This piece is the rigid top of a rest for loose motorcycle parts, on an assembly cart used indoors. It stays for good on a square steel post, 100 mm outside, which meets it in the middle, and a rubber sheet, with a 10 mm hole over each of the screws named below, is glued to its upper face. Parts weighing up to 250 N may be put down anywhere, and the customer asks for a surface of at least 150 x 220 mm. Below it, four M5 cap screws with 8.5 mm heads hold the rest's foot, at 160 x 195 mm about the post's axis; they are fitted from above when the rest is already complete. Make 60 a year.

The plate is 185 x 260 mm, a little more than the surface asked for, with 5 mm corner radii so that it does not catch sleeves. It overhangs the post by 80 mm at each end. With 250 N at the end edge, 20 N m act at the post's face. The post holds only 100 mm of the plate's width, so the section is counted as 100 mm wide and 4 mm thick: 75 MPa, far below the 235 MPa of S235.

The foot's screws go in last, through this plate. Four 10 mm holes stand directly over them, wide enough for an 8.5 mm head as well as the key. Laser cutting gives outline and holes in one step. The face stays flat and plain for the glue.

The model, in build123d:

```python
"""Pad plate."""

from build123d import *

PAD = (185, 260)
PAD_PLATE_T = 4
PAD_SCREWS = (160, 195)
PAD_ACCESS = 10


def square(x, y):
    """The four corners of a pattern x by y."""
    return [(a * x / 2, b * y / 2) for a in (-1, 1) for b in (-1, 1)]


def slab(x, y, t, radius=5):
    with BuildPart() as plate:
        with BuildSketch():
            RectangleRounded(x, y, radius)
        extrude(amount=t)
    return plate.part


t = PAD_PLATE_T

with BuildPart() as top:
    add(slab(*PAD, t))
    with Locations(*square(*PAD_SCREWS)):
        Hole(PAD_ACCESS / 2)

result = top.part
```
